- Fixes a touch screen, a computer and two circuit boards to the column of a robot's torso.
- Datum: front face of the 40 mm wide column, whose corners are rounded to 6 mm, at the lower of two M5 through bolts. The upper bolt is 122 mm higher. Sizes run forward and up.
- Screen housing: four feet in a plane 87 mm forward, at 70 mm to each side, 59 and 119 mm up. M4 screws come from the front.
- Computer: 100 x 100 x 36 mm, 0.52 kg, M4 threads on a 75 mm square centred 59 mm up.
- Boards: 100 x 104 mm with holes 86 x 94 mm apart, centred 60 mm down; and 100 x 48 mm with holes 86 x 36 mm apart, centred 142 mm down. Each needs 5 mm behind it.
- Shoulder drives reach in to 57 mm from the middle, about 130 mm up. Three cables cross each side there, 25 mm forward.
- Load: a guest pushes the screen with 90 N.
- Make 50 a year.

The screen sits 87 mm ahead of the column while everything else wants to lie close to it. A hat section gives both planes from one sheet: the web bolts to the column, and two flanges carry the screen. The computer sits between the legs, with air at its sides.

I choose 2 mm 5052, laser cut with four bends. A 90 N push in the middle of the screen puts 45 N on each leg. The column's flat face ends 14 mm from the middle, at its rounded corners. There, 56 mm inside the feet, the web bends most: 45 x 56 / (90 x 2² / 6) = 42 MPa, against about 190 at yield, which leaves room for a push off centre.

The hat is 90 mm high. Below it the web runs on as a flat tail, 100 mm wide, for the boards on pressed-in 8 mm standoffs, which leave 6 mm behind them. The flanges take clinch nuts, so the screen's screws need no hand behind them.

The legs stand 110 mm apart outside, within the shoulder drives. Notches in their top edges, 36 mm wide and 22 mm deep, let the arm cables cross.

The part in OpenSCAD (millimetres):

```openscad
// Screen cradle. Forward is -y and up is +z; the brief's datum lies at x = 0, y = 25, z = 996.

$fn = 96;
eps = 0.01;

CLEAR = [[4, 4.5], [5, 5.5]];
CLINCH_HOLE = 5.4;
STANDOFF_HOLE = 4.2;
SHEET = 2;
COLUMN = 40;
COLUMN_Y = 45;
CRADLE_BOLTS = [996, 1118];
SCREEN_POSTS = [for (x = [-70, 70], z = [1055, 1115]) [x, z]];
CRADLE_Y = -62;
CRADLE_X = 55;
CRADLE_Z = [826, 1040, 1130];
COMPUTER_Z = 1055;
VESA = 75;
BOARD_Z = 936;
BOARD_HOLES = [86, 94];
SERVO_BOARD_Z = 854;
SERVO_BOARD_HOLES = [86, 36];

function corners(pitch, middle) =
    [for (x = [-1, 1], z = [-1, 1]) [x * pitch[0] / 2, middle + z * pitch[1] / 2]];

CRADLE_BACK = COLUMN_Y - COLUMN / 2;
BOARD_POSTS = concat(corners(BOARD_HOLES, BOARD_Z), corners(SERVO_BOARD_HOLES, SERVO_BOARD_Z));
VESA_BOLTS = corners([VESA, VESA], COMPUTER_Z);

x = CRADLE_X - SHEET / 2;
web = CRADLE_BACK - SHEET / 2;
flange = CRADLE_Y + SHEET / 2;
toe = SCREEN_POSTS[3][0] + 12;

module rounded_rectangle(size, r) {
    offset(r = r) square([size[0] - 2 * r, size[1] - 2 * r], center = true);
}

// Everything in front of one face of the sheet, which lies k behind its middle line.
module in_front_of_face(k) {
    convex = 1.5 * SHEET + k;
    concave = 1.5 * SHEET - k;
    margin = 20;
    offset(r = convex) offset(delta = -convex)
        offset(r = -concave) offset(delta = concave)
            offset(delta = k)
                polygon([
                    [-toe - margin, flange - margin], [toe + margin, flange - margin],
                    [toe + margin, flange], [x, flange], [x, web],
                    [-x, web], [-x, flange], [-toe - margin, flange]
                ]);
}

// The section of the bent sheet. The inside radius is the thickness.
module bent() {
    intersection() {
        difference() {
            in_front_of_face(SHEET / 2);
            in_front_of_face(-SHEET / 2);
        }
        translate([-toe, CRADLE_Y - 1])
            square([2 * toe, CRADLE_BACK - CRADLE_Y + 2]);
    }
}

module bores(d, y, spots) {
    for (p = spots)
        translate([p[0], y + eps, p[1]])
            rotate([90, 0, 0])
                cylinder(d = d, h = SHEET + 2 * eps);
}

module screen_cradle() {
    back_height = CRADLE_Z[1] - CRADLE_Z[0] + 20;
    difference() {
        union() {
            translate([0, 0, CRADLE_Z[1]])
                linear_extrude(CRADLE_Z[2] - CRADLE_Z[1])
                    bent();
            translate([0, CRADLE_BACK, CRADLE_Z[0] + back_height / 2])
                rotate([90, 0, 0])
                    linear_extrude(SHEET)
                        rounded_rectangle([2 * CRADLE_X - 5 * SHEET, back_height], 5);
        }

        // notches for the arms' cables
        translate([0, -2, CRADLE_Z[2]])
            rotate([90, 0, 90])
                linear_extrude(2 * CRADLE_X + 2 * eps, center = true)
                    rounded_rectangle([36, 44], 6);

        bores(CLINCH_HOLE, CRADLE_Y + SHEET, SCREEN_POSTS);
        bores(STANDOFF_HOLE, CRADLE_BACK, BOARD_POSTS);
        bores(lookup(4, CLEAR), CRADLE_BACK, VESA_BOLTS);
        bores(lookup(5, CLEAR), CRADLE_BACK, [for (z = CRADLE_BOLTS) [0, z]]);
    }
}

screen_cradle();
```
